The upper half of a two-jaw air gripper guides its jaws and closes its cylinder. X is jaw travel, Z height above the mounting face, in mm.

- Jaws: 14.4 core; three ribs a side at Z 49, 53.2 and 57.4, 3.2 deep, 2.7 at the root, 15° flanks. Underside Z 47.2, X 0.5 to 39.7, moving 8 outward. 1,500 N pull each.
- Wedge: 38 x 11.4, underside Z 44, rising 9.5. Its 10 stem needs an 11 x 10 bush and a 10 x 1.5 O-ring.
- Piston hub: 14 across, must stop at Z 29.3.
- Springs, one inside the other: 23.8 outside, 14.4 inside, upper seat Z 39.6.
- Lower housing: joint Z 18; tongue 42.4 wide, 45 at its rounded ends, to Z 24.4. M4 screws at ±14.5, ±17. Two centring sleeves, 8 x 5, at (−26, ±16).
- Gasket: oval, 42.3 x 32.3, 2.5 high, with a 4.7 eye round each housing passage.
- Adapter screws: M4 at ±26, ±16.
- M5 air ports; housing passages at (±18.5, −12), (−18.5, 12); 6.5 bar.
- Switches: 4 round at X ±3, M8 at X ±37.
- Centre cover: 24.8 x 27.5 x 2, underside Z 64.8; M2.5 screws at ±8.5, ±9.75.
- 1,500 a year.

The jaws need a hard, straight guide and the cylinder a tight roof, in one light piece. I mill it from 7075-T6 bar, broach the guide grooves from end to end, and hard anodise it with the fits plugged.

The head is 96 mm long, so a jaw ending at X 47.7 when open is still fully guided. Groove flanks get 0.03 mm of play a side before coating, and the rib tips 0.15 mm, so only flanks carry load.

A well in the channel floor, 42 x 14 mm at Z 43.5, clears the wedge by 0.5 mm. Below it, a 14 mm boss holds the bush. Its end at Z 29.3 is the piston's open stop, and the springs seat round it. The stem seal sits above the bush, between lands bored 10.3 mm so that they stand clear of the stem.

Two legs straddle the housing's tongue with 0.3 mm to spare a side. The gasket lies in a closed groove 1.8 mm deep, which backs it against 6.5 bar.

The model, in CadQuery:

```python
"""Body."""

from math import isclose, radians, tan
import cadquery as cq


class Bore:
    """A drilled hole: its full diameter's depth, a thread, a flat floor, a 90 degree mouth."""
    def __init__(self, d, depth, tap=0, tap_depth=0, flat=False, mouth=0):
        self.d = d
        self.depth = depth
        self.tap = tap
        self.tap_depth = tap_depth
        self.flat = flat
        self.mouth = mouth


def pair(x, y):
    return [(-x, y), (x, y)]


def four(x, y):
    return [(-x, -y), (x, -y), (x, y), (-x, y)]


DRILL_POINT = 140
LEAD_IN = 0.3
BLOCK_L, THICK = 63, 42
HEAD_L, SHOULDER_Z, TOP_Z = 96, 38, 66
FRONT = THICK / 2
SLOPE_L, SLOPE_W = 8.5, 4.5
BEVEL_W, BEVEL_ANGLE, BEVEL_BREAK = 5.2, 30, 0.4
BEVEL_H = BEVEL_W * tan(radians(BEVEL_ANGLE))
JOINT_Z, NOTCH_Z, NOTCH_L = 18, 24.5, 43
TONGUE_L = 42.4
JAW_W, CHANNEL_W, CHANNEL_Z = 14.4, 14.6, 47
RIB_TOP_Z, RIB_PITCH, RIB_COUNT = 57.4, 4.2, 3
RIB_ZS = [RIB_TOP_Z - k * RIB_PITCH for k in reversed(range(RIB_COUNT))]
RIB_ROOT, RIB_OUT, RIB_FLANK = 2.7, 3.2, 15  # the ribs' roots are broached sharp, without a radius
FLANK_PLAY, TIP_PLAY = 0.03, 0.15  # a side
JAW_STROKE = 8
SLEEVE_SEAT = Bore(8, 2.6, flat=True, mouth=8.6)  # 8 H7 for centring sleeves; all H7 holes are plugged for anodising
WEDGE_ANGLE = 40
WEDGE_RATIO = tan(radians(WEDGE_ANGLE))
STROKE = JAW_STROKE / WEDGE_RATIO
WELL_L, WELL_W, WELL_R, WELL_Z = 42, 14, 4.2, 43.5  # room for the wedge in the channel's floor
BORE_L, BORE_W = 39.5, 29.5
ARC_X = (BORE_L - BORE_W) / 2  # the centres of its round ends
FLOOR_Z, ROOF_Z, SEAT_Z = 4, 37, 39.6  # the bore's floor, the chamber's roof, the springs' upper seat
CHAMBER_W = 27.5  # the oval in the body, which holds only the springs
BULGE_W = 35
SCALLOP_W = BULGE_W + NOTCH_L - TONGUE_L
SEAT_D = 24.5
SEAT_R = 0.5
HUB_D = 14
HUB_Z = 15.8
BOSS_Z = FLOOR_Z + HUB_Z + STROKE  # the end of the bush's boss, which is the open stop
BUSH_D = 11
BUSH_L = 10
BUSH_SEAT = Bore(BUSH_D, BUSH_L + 0.2, flat=True, mouth=BUSH_D + 2 * LEAD_IN)  # 11 H7
STEM_WAY_D = 10.3  # the gland's lands stand clear of the stem
GLAND_D = 12.4
GLAND_Z = 40.5
GLAND_W = 2
GASKET_GROOVE_W, GASKET_GROOVE, GASKET_DEPTH = 32.4, 1.6, 1.8
EYE_SEAT = Bore(5, GASKET_DEPTH, flat=True)
MOUNT_X, MOUNT_Y = 26, 16
MOUNT_AT = four(MOUNT_X, MOUNT_Y)
LOCATE_AT = MOUNT_AT[::2]
MOUNT_COUNTERBORE = Bore(7.25, 33, flat=True)  # for ISO 4762 M4
MOUNT_HOLE = Bore(4.2, 16)
CROSS_AT = pair(MOUNT_X, SHOULDER_Z)
CROSS_COUNTERBORE, CROSS_HOLE = Bore(9, 24, flat=True), Bore(5.1, THICK + 0.5)  # for ISO 4762 M5
SCREW_AT = four(14.5, 17)
SCREW_THREAD = Bore(3.3, 12, tap=4, tap_depth=10, mouth=4.4)
PORT_X, PORT_Z = 20, 30
PORT_AT, PORT = pair(PORT_X, PORT_Z), Bore(4.2, 12, tap=5, tap_depth=6, mouth=5.4)  # M5
PURGE_AT, PURGE = [(0, 54)], Bore(4.2, 7.5, tap=5, tap_depth=6)  # M5
PURGE_SEAT, PURGE_WAY = Bore(5.6, 1, flat=True), Bore(2, 14)
FEED_X, FEED_Y, WAY_D = 18.5, 12, 2
FEED_AT = pair(FEED_X, -FEED_Y)
WAY_AT = FEED_AT + [(-FEED_X, FEED_Y)]  # passages across the joint
BODY_WAY = Bore(WAY_D, PORT_Z - NOTCH_Z)
UNDERCUT_B_D = 11
UNDERCUT_W = 2
UNDERCUT_B_AT = [(15.1, side * 6.5) for side in (-1, 1)]
UNDERCUT_B_Z = PORT_Z - UNDERCUT_W / 2
GROOVE_X, GROOVE_Y, GROOVE_D, GROOVE_MOUTH, GROOVE_END_Z = 3, 19, 4.1, 3.6, 50  # C-slots for 4 mm switches
GROOVE_AT, GROOVE_HOLE = pair(GROOVE_X, GROOVE_Y), Bore(GROOVE_D, GROOVE_END_Z - NOTCH_Z)
SENSOR_X = 37
SENSOR_AT, SENSOR_HOLE = pair(SENSOR_X, 0), Bore(8.2, 9.5)  # for M8 inductive switches
FLUTE_D, FLUTE_Z = 13.2, 21.5
NICK_D, NICK_W = 14.5, 0.8  # the relief in which each flute ends
BRACKET_AT = [(-6.5, 26), (-6.5, 33.8)]  # sensor brackets and dust plates are accessories, and are not fitted
END_PLATE_AT = pair(13, 48)
END_HOLE = Bore(2.05, 4.6, tap=2.5, tap_depth=3.8, mouth=3.3)
COVER_L, COVER_W, COVER_T, COVER_R, COVER_Z, COVER_PLAY = 24.8, 27.5, 2, 4, 64.8, 0.25
COVER_AT = four(8.5, 9.75)
COVER_THREAD = Bore(2.05, 5.4, tap=2.5, tap_depth=4.7)
LABEL_L = 24.5
LABEL_W = 10
LABEL_AT = (-20.3, 54)
LABEL_PLAY, LABEL_DEPTH = 0.25, 0.4


def from_top(points, z):
    return [cq.Location((x, y, z)) for x, y in points]


def from_base(points, z):
    return [cq.Location((x, y, z), (180, 0, 0)) for x, y in points]


def from_front(points, y=FRONT):
    return [cq.Location((x, y, z), (-90, 0, 0)) for x, z in points]


def from_back(points, y=-FRONT):
    return [cq.Location((x, y, z), (90, 0, 0)) for x, z in points]


def from_ends(points, length):
    return [cq.Location((side * length / 2, y, z), (0, side * 90, 0)) for side in (-1, 1) for y, z in points]


def drill(part, places, hole):
    """The hole feature: cuts the part, down each place's own Z."""
    r = max(hole.d, hole.tap) / 2
    profile = [(0, 0)]
    if hole.mouth:
        profile += [(hole.mouth / 2, 0), (r, r - hole.mouth / 2)]
    else:
        profile += [(r, 0)]
    if hole.tap:
        profile += [(r, -hole.tap_depth), (hole.d / 2, -hole.tap_depth)]
    point = 0 if hole.flat else hole.d / 2 / tan(radians(DRILL_POINT / 2))
    profile += [(hole.d / 2, -hole.depth), (0, -hole.depth - point)]
    tool = cq.Workplane("XZ").polyline(profile).close().revolve(360, (0, 0, 0), (0, 1, 0)).val()
    for place in places:
        part = part.cut(tool.moved(place))
    return part


def rib_outline(z, flank=0, tip=0, root=JAW_W / 2):
    """(y, z) corners of the +Y rib at height z; with play, of its groove."""
    def half(y):
        return RIB_ROOT / 2 + flank - (y - JAW_W / 2) * tan(radians(RIB_FLANK))
    out = JAW_W / 2 + RIB_OUT + tip
    return [(root, z - half(root)), (out, z - half(out)), (out, z + half(out)), (root, z + half(root))]


def head_outline():
    right = [(HEAD_L / 2 - SLOPE_L, -FRONT), (HEAD_L / 2, SLOPE_W - FRONT), (HEAD_L / 2, FRONT - SLOPE_W), (HEAD_L / 2 - SLOPE_L, FRONT)]
    return right + [(-x, -y) for x, y in right]


def level(z):
    return cq.Workplane("XY", origin=(0, 0, z))


def oval(width, height, z=0):
    """An oval parallel to the bore, from height z up."""
    return level(z).slot2D(width + 2 * ARC_X, width).extrude(height)


def cylinders(points, d, height, z=0):
    return level(z).pushPoints(points).circle(d / 2).extrude(height)


def rounded_block(length, width, radius, height, z):
    return level(z).rect(length, width).extrude(height).edges("|Z").fillet(radius)


# Guide head with sloping ends and bevels, on the cylinder block
body = level(SHOULDER_Z).polyline(head_outline()).close().extrude(TOP_Z - SHOULDER_Z)
bevel = (
    cq.Workplane("YZ")
    .polyline([(FRONT, TOP_Z - BEVEL_H), (FRONT, TOP_Z), (FRONT - BEVEL_W, TOP_Z)])
    .close()
    .extrude(HEAD_L / 2, both=True)
)
body = body.cut(bevel).cut(bevel.mirror("XZ"))
body = (
    body.edges()
    .filter(lambda e: e.Center().z > TOP_Z - BEVEL_W and abs(e.Center().y) > FRONT - SLOPE_W)
    .chamfer(BEVEL_BREAK)
)
body = body.union(level(JOINT_Z).rect(BLOCK_L, THICK).extrude(SHOULDER_Z - JOINT_Z))
body = body.cut(level(0).rect(NOTCH_L, THICK).extrude(NOTCH_Z))
body = body.cut(oval(SCALLOP_W, NOTCH_Z))

# Jaw channel, the wedge's well, the cover's recess
body = body.cut(level(CHANNEL_Z).rect(HEAD_L, CHANNEL_W).extrude(TOP_Z - CHANNEL_Z))
for rib_z in RIB_ZS:
    right = rib_outline(rib_z, FLANK_PLAY, TIP_PLAY)
    left = [(-y, z) for y, z in reversed(right)]
    body = body.cut(cq.Workplane("YZ").polyline(right + left).close().extrude(HEAD_L / 2, both=True))
body = body.cut(rounded_block(WELL_L, WELL_W, WELL_R, CHANNEL_Z - WELL_Z, WELL_Z))
body = body.cut(
    rounded_block(COVER_L + 2 * COVER_PLAY, COVER_W + 2 * COVER_PLAY, COVER_R + COVER_PLAY, COVER_T, COVER_Z)
)
body = drill(body, from_top(COVER_AT, COVER_Z), COVER_THREAD)

# Spring chamber and seat round the boss for the stem's bush
body = body.cut(oval(CHAMBER_W, ROOF_Z))
body = body.cut(level(0).circle(SEAT_D / 2).extrude(SEAT_Z))
hub = level(BOSS_Z).circle(HUB_D / 2).extrude(SEAT_Z - BOSS_Z).faces("<Z").edges().chamfer(LEAD_IN)
body = body.union(hub)
body = (
    body.edges("%CIRCLE")
    .filter(lambda e: isclose(2 * e.radius(), HUB_D))
    .sort(lambda e: e.Center().z)[-1]
    .fillet(SEAT_R)
)
body = drill(body, from_base([(0, 0)], BOSS_Z), BUSH_SEAT)
body = drill(
    body, from_top([(0, 0)], WELL_Z), Bore(STEM_WAY_D, WELL_Z - ROOF_Z, flat=True, mouth=STEM_WAY_D + 2 * LEAD_IN)
)
body = body.cut(level(GLAND_Z).circle(GLAND_D / 2).extrude(GLAND_W))

# The gasket's groove
body = body.cut(
    oval(GASKET_GROOVE_W, GASKET_DEPTH, NOTCH_Z).cut(
        oval(GASKET_GROOVE_W - 2 * GASKET_GROOVE, GASKET_DEPTH, NOTCH_Z)
    )
)
body = drill(body, from_base(WAY_AT, NOTCH_Z), EYE_SEAT)

# Air
body = drill(body, from_front(PORT_AT), PORT)
body = drill(body, from_back(PORT_AT), PORT)
body = drill(body, from_base(WAY_AT, NOTCH_Z), BODY_WAY)
body = body.cut(cylinders(UNDERCUT_B_AT, UNDERCUT_B_D, UNDERCUT_W, UNDERCUT_B_Z))
for step in (PURGE_SEAT, PURGE, PURGE_WAY):
    body = drill(body, from_front(PURGE_AT), step)

# Mounting
body = drill(body, from_top(MOUNT_AT, TOP_Z), MOUNT_COUNTERBORE)
body = drill(body, from_base(MOUNT_AT, JOINT_Z), MOUNT_HOLE)
body = drill(body, from_base(LOCATE_AT, JOINT_Z) + from_back(CROSS_AT), SLEEVE_SEAT)
body = drill(body, from_front(CROSS_AT), CROSS_COUNTERBORE)
body = drill(body, from_front(CROSS_AT), CROSS_HOLE)
body = drill(body, from_base(SCREW_AT, NOTCH_Z), SCREW_THREAD)

# Switch grooves, sensor bores and flutes, threads for brackets and dust plates
body = drill(body, from_base(GROOVE_AT, NOTCH_Z), GROOVE_HOLE)
body = body.cut(
    level(0).pushPoints(pair(GROOVE_X, GROOVE_Y + GROOVE_D / 2)).rect(GROOVE_MOUTH, GROOVE_D).extrude(GROOVE_END_Z)
)
groove_ends = cq.Workplane("XZ", origin=(0, GROOVE_Y, 0)).pushPoints(pair(GROOVE_X, GROOVE_END_Z))
body = body.cut(groove_ends.circle(GROOVE_MOUTH / 2).extrude(-GROOVE_D))
body = body.cut(groove_ends.sphere(GROOVE_MOUTH / 2))
body = drill(body, from_base(SENSOR_AT, SHOULDER_Z), SENSOR_HOLE)
body = body.cut(cylinders(SENSOR_AT, FLUTE_D, FLUTE_Z))
body = body.cut(cylinders(SENSOR_AT, NICK_D, NICK_W, FLUTE_Z - NICK_W))
body = drill(body, from_ends(BRACKET_AT, BLOCK_L) + from_ends(END_PLATE_AT, HEAD_L), END_HOLE)

# The label's recess
body = body.cut(
    cq.Workplane("XZ", origin=(LABEL_AT[0], FRONT, LABEL_AT[1]))
    .slot2D(LABEL_L + 2 * LABEL_PLAY, LABEL_W + 2 * LABEL_PLAY)
    .extrude(LABEL_DEPTH)
)

result = body
```
